Each steering fin of an underwater vehicle is turned by a small gearmotor through one pair of spur gears. We need the motor's gear. Heights are from the top of the motor's mount: the 8 mm shaft stands 17.5 mm up and has a 3 mm cross hole at 13.5 mm. The mating wheel has 63 teeth of module 1, a pressure angle of 20°, and a face from 1.5 to 9.5 mm; its axis is 42 mm away. The motor gives 2.4 N m steadily and 3.3 N m at peak, slowly and in both directions, in a dry housing. The fin's position is held through these teeth, so the gear mustn't slip on its shaft. Three per vehicle makes 36 a year.

The centre distance fixes the tooth count: 2 × 42 − 63 = 21 teeth, a reduction of 3. At 3.3 N m the tooth force is 3.3/0.0105 = 314 N. Over the wheel's 8 mm face that bends a tooth at about 314/(8 × 0.33) = 119 MPa, which 42CrMo4 carries without hardening.

The teeth run from 1 to 10 mm, half a millimetre past the wheel on each side, so small errors in height don't shorten the contact. Above them a 16 mm hub reaches the shaft's end. It is smaller than the 18.5 mm tooth root, so the hob runs out freely.

A 3 mm coiled pin through hub and shaft carries torque both ways without slip; each side sees 412 N at peak. The blank is turned, bored to 8.02 mm and hobbed, then cross-drilled for the pin.

The part in CadQuery (millimetres):

```python
"""Pinion. z is measured from the vehicle's axis; the top of the motor's mount is at z = 50.5."""

from math import acos, cos, pi, radians, sin, tan
import cadquery as cq

MODULE = 1
PINION_TEETH = 21
BACKLASH = 0.07
PINION_FACE = (51.5, 60.5)
PINION_TOP = 68
PINION_TIP_R = MODULE * (PINION_TEETH / 2 + 1)
MOTOR_SHAFT_D, PINION_PIN, PINION_PIN_Z = 8, (3, 14), 64  # the pin shears at 22 N m, and the motor peaks at 3.3
BORE_R = (MOTOR_SHAFT_D + 0.02) / 2
SINK_R = (MOTOR_SHAFT_D + 0.8) / 2
PINION_BLANK = [(SINK_R, PINION_FACE[0]), (PINION_TIP_R, PINION_FACE[0]), (PINION_TIP_R, PINION_FACE[1]), (8, PINION_FACE[1]), (8, PINION_TOP),
                (BORE_R, PINION_TOP), (BORE_R, PINION_FACE[0] + SINK_R - BORE_R)]


def tooth_gaps(teeth, face):
    """Involute gaps, 20 degree pressure angle, with a tooth on +x."""
    pitch_r = MODULE * teeth / 2
    base_r, root_r, out_r = pitch_r * cos(radians(20)), pitch_r - 1.25 * MODULE, pitch_r + 1.1 * MODULE
    involute = lambda r: tan(acos(min(base_r / r, 1))) - acos(min(base_r / r, 1))
    half_gap = lambda r: pi / (2 * teeth) + BACKLASH / (2 * pitch_r) + involute(r) - involute(pitch_r)
    point = lambda r, s: (r * cos(half_gap(r)), s * r * sin(half_gap(r)))
    start_r = max(base_r, root_r + 0.3 * MODULE)
    root_y = 0.7 * root_r * sin(half_gap(start_r))
    gap = (
        cq.Workplane("XY", origin=(0, 0, face[0]))
        .moveTo(root_r, -root_y)
        .lineTo(*point(start_r, -1))
        .threePointArc(point(pitch_r, -1), point(out_r, -1))
        .lineTo(*point(out_r, 1))
        .threePointArc(point(pitch_r, 1), point(start_r, 1))
        .lineTo(root_r, root_y)
        .close()
        .extrude(face[1] - face[0])
        .val()
    )
    return (
        cq.Workplane("XY")
        .polarArray(0, 180 / teeth, 360, teeth)
        .eachpoint(lambda loc: gap.moved(loc))
    )


pin_hole = (
    cq.Workplane("YZ", origin=(0, 0, PINION_PIN_Z))
    .circle(PINION_PIN[0] / 2)
    .extrude(PINION_TIP_R, both=True)
)

result = (
    cq.Workplane("XZ")
    .polyline(PINION_BLANK)
    .close()
    .revolve(360, (0, 0), (0, 1))
    .cut(tooth_gaps(PINION_TEETH, PINION_FACE))
    .cut(pin_hole)
)
```
